This gear turns the axle of a robot vacuum's drive wheel, at 90 rpm in normal driving and with up to 0.35 N m when the tyre slips. It is driven, 2.6 times slower, by a nylon pinion of 10 teeth, module 0.75, 20° pressure angle and +0.35 profile shift, 13.5 mm from the axle's centre line and 6.4 mm long, beyond which a larger wheel blocks the way. The steel axle measures 4.94 mm and is knurled where the gear sits. The case is greased but not fully dust-tight, and each robot has two drives, making 120,000 gears a year.

Acetal runs well against nylon with little grease, and moulding gives the teeth without cutting. The ratio asks for 26 teeth; a shift of −0.35 balances the pinion's and keeps the 13.5 mm distance.

Strength sets the width. At 0.35 N m the teeth carry 0.35 / 0.00975 = 36 N. On 5.8 mm of width at module 0.75, with a form factor of about 0.28, the roots see some 30 MPa, about half of acetal's yield. The roots are rounded by 0.25 mm against cracks. The width also leaves 0.6 mm to the wheel beside it.

The bore is 4.86 mm, so it presses onto the axle and the knurl carries the torque.

A solid disc this thick would shrink unevenly and pull the teeth out of round. A ring groove 1.6 mm deep in each face leaves hub and rim about 2 mm thick and a web of 2.6 mm.

The model, in FreeCAD:

```python
"""Final gear."""

from math import acos, cos, hypot, pi, radians, sin, tan

import FreeCAD as App
import Part
from FreeCAD import Vector

FINAL_GEAR = (0.75, 26, -0.35)
BACKLASH = 0.06
OUTPUT_FACE = 5.8
ROOT_FILLET = 0.25
AXLE = 5


def gear_outline(module, teeth, shift):
    """Involute spur teeth of 20 degrees. A pinion has a tooth on its X axis, a wheel a gap."""
    pitch_r, pressure = module * teeth / 2, radians(20)
    base_r, root_r, tip_r = pitch_r * cos(pressure), pitch_r - module * (1.25 - shift), pitch_r + module * (1 + shift)
    involute = lambda angle: tan(angle) - angle
    thickness = module * (pi / 2 + 2 * shift * tan(pressure)) - BACKLASH
    half = lambda r: thickness / (2 * pitch_r) + involute(pressure) - involute(acos(min(base_r / r, 1)))
    radii = (root_r, (root_r + tip_r) / 2, tip_r)
    middles = [2 * pi * (k + 0.5 * (shift < 0)) / teeth for k in range(teeth + 1)]
    flank = lambda middle, side: [Vector(r * cos(middle + side * half(r)), r * sin(middle + side * half(r)), 0) for r in radii]
    edges = []
    for this, following in zip(middles, middles[1:]):
        up, down = flank(this, -1), flank(this, 1)
        edges += [
            Part.Arc(*up).toShape(),
            Part.LineSegment(up[2], down[2]).toShape(),
            Part.Arc(*down[::-1]).toShape(),
            Part.LineSegment(down[0], flank(following, -1)[0]).toShape(),
        ]
    return Part.Face(Part.Wire(edges))


def rounded_teeth(gear, height):
    module, teeth, shift = gear
    body = gear_outline(module, teeth, shift).extrude(Vector(0, 0, height))
    # the upright edges inside the pitch circle are the root corners
    roots = [
        e for e in body.Edges
        if abs(e.CenterOfMass.z - height / 2) < 0.001
        and hypot(e.CenterOfMass.x, e.CenterOfMass.y) < module * teeth / 2
    ]
    return body.makeFillet(ROOT_FILLET, roots)


def groove(outer, inner, depth, face, way, draft):
    """A ring pocket, full size at its face, narrowing by the draft toward its floor."""
    inset = depth * tan(radians(draft))
    base, axis = Vector(0, 0, face), Vector(0, 0, way)
    outside = Part.makeCone(outer / 2, outer / 2 - inset, depth, base, axis)
    inside = Part.makeCone(inner / 2, inner / 2 + inset, depth, base, axis)
    return outside.cut(inside)


gear = rounded_teeth(FINAL_GEAR, OUTPUT_FACE)
for face, way in ((0, 1), (OUTPUT_FACE, -1)):
    gear = gear.cut(groove(13, 9, 1.6, face, way, draft=3))
gear = gear.cut(Part.makeCylinder((AXLE - 0.14) / 2, OUTPUT_FACE))

result = gear
Part.show(result)
```
